The piston of a 16 mm double-acting air cylinder also carries its end stops and the magnet for position switches. Measure from its front face.

- Rod: 7.96 mm, enters 3.2 mm from the front, with an O-ring on its tail. An M4 × 16 button-head screw from behind, tightened to 1.3 Nm, must reach 6.4 mm into it.
- Elastic stop rings, 14.6 mm outside, lie on faces 11 mm apart. The front one is held by the rod. The rear one has a 7.1 mm lip, 0.5 mm from its seat, made to snap onto a 7.96 mm diameter.
- To be carried: double-lip seal 16 × 10 × 2.4 mm; split acetal guide ring 15.9 × 13.9 × 4 mm; magnet in two halves, 13.5 × 9 × 2.5 mm, with 0.3 mm chamfers on the bore's edges.
- Behind the rear face, a pocket 8.5 mm wide leaves 4.6 mm of room, for the 2.2 mm screw head too, when the stop is fully sunk by 0.65 mm.
- Blows of 900 N at both ends; 6 bar working, 10 bar highest, 15 bar proof.
- 10,000 a year.

Everything must fit in 11 mm, so the magnet goes under the guide ring instead of beside it. The guide ring bears on a land at each side of the magnet and stays 0.2 mm clear of it. The magnet comes in halves, so the piston can be one piece, turned from 6061-T6. Aluminium keeps it light and does not shunt the magnet's field.

The body is 15.4 mm across; only seal and guide ring touch the bore. The seal groove starts at 1.8 mm and is 10 mm at its root. The rod recess, guide ring, magnet and seal grooves are cut in one chucking, so they run true.

A hub 1.8 mm long carries the rear stop ring in a half-round groove, and the screw head bears on its end. With the head it projects 4 mm. The hub's groove is the smallest section, 22 mm². The screw clamps it with about 1600 N (1.3 Nm over 0.2 × 4 mm); with the whole 900 N blow on top, that is at most about 113 MPa, under half of the 240 MPa at which 6061-T6 yields. Seal and magnet grooves have 0.5 mm root radii, because the blows pass them.

CAD program (build123d, mm):

```python
"""Piston. In one piece, with a flat face behind each cushion."""

from math import radians, tan
from build123d import *

BORE = 16
M4 = 4
M5 = 5
CLEARANCE = {M4: 4.5, M5: 5.5}
LEAD_IN = 0.3
EDGE = 0.2
SEAL_LEAD, SEAL_LEAD_ANGLE = 0.4, 30  # radial size of the chamfers that a seal passes
RUNNING_PLAY = 0.04
ROD_D = 8
ROD_SUNK = 3.2
PISTON_D, PISTON_L = 15.4, 11
COVE_R = 0.5  # round roots where the end stops' blow passes
SEAL_GROOVE_D, SEAL_GROOVE_AT, SEAL_GROOVE_W = 10, 1.8, 2.6  # for a piston seal 16 x 10 x 2.4
WEAR_BORE = 13.9
WEAR_AT, WEAR_GROOVE_W = 7.5, 4.2  # to its middle; the ring bears on a land at each side of the magnet
MAGNET_BORE = 9
MAGNET_L = 2.5
GLUE_GAP = 0.05
MAGNET_GROOVE_D, MAGNET_GROOVE_W = MAGNET_BORE - 2 * GLUE_GAP, MAGNET_L + 2 * GLUE_GAP
HUB_D, HUB_L = ROD_D - RUNNING_PLAY, 1.8  # carries the rear cushion as the rod does the front one


def half_section(*corners):
    """Sketch to revolve about z, through corners given as (diameter, z)."""
    with BuildSketch(Plane.XZ) as section:
        with BuildLine():
            Polyline(*[(d / 2, z) for d, z in corners], close=True)
        make_face()
    return section.sketch


def seal_lead_length(size):
    return size / tan(radians(SEAL_LEAD_ANGLE))


def seal_mouth(d, depth=0, size=SEAL_LEAD):
    """Corners of a mouth that a seal passes."""
    return (d + 2 * size, depth), (d, depth + seal_lead_length(size))


def groove(root_d, at, width, corner_r=0):
    """Sketch to revolve about z and take from a round piece; the groove runs from z = at to at + width."""
    with BuildSketch(Plane.XZ) as section:
        with Locations((root_d / 2, at)):
            Rectangle(BORE / 2, width, align=(Align.MIN, Align.MIN))
        if corner_r:
            fillet(section.vertices().group_by(Axis.X)[0], corner_r)
    return section.sketch


def cove(d, z):
    """Sketch to revolve about z: the half-round groove that a cushion's lip snaps into."""
    with BuildSketch(Plane.XZ) as section:
        with Locations((d / 2, z)):
            Circle(COVE_R)
    return section.sketch


end = PISTON_L + HUB_L
section = half_section(*seal_mouth(ROD_D, 0, LEAD_IN), (ROD_D, ROD_SUNK), (CLEARANCE[M4], ROD_SUNK), (CLEARANCE[M4], end),
                       (HUB_D - 2 * EDGE, end), (HUB_D, end - EDGE), (HUB_D, PISTON_L), (PISTON_D - 2 * LEAD_IN, PISTON_L),
                       (PISTON_D, PISTON_L - LEAD_IN), (PISTON_D, LEAD_IN), (PISTON_D - 2 * LEAD_IN, 0))
seal_groove = groove(SEAL_GROOVE_D, SEAL_GROOVE_AT, SEAL_GROOVE_W, COVE_R)
wear_groove = groove(WEAR_BORE, WEAR_AT - WEAR_GROOVE_W / 2, WEAR_GROOVE_W)
magnet_groove = groove(MAGNET_GROOVE_D, WEAR_AT - MAGNET_GROOVE_W / 2, MAGNET_GROOVE_W, COVE_R)
cushion_cove = cove(HUB_D, PISTON_L + COVE_R)
with BuildPart() as piston:
    revolve(section, Axis.Z)
    for cut in (seal_groove, wear_groove, magnet_groove, cushion_cove):
        revolve(cut, Axis.Z, mode=Mode.SUBTRACT)

result = piston.part
```
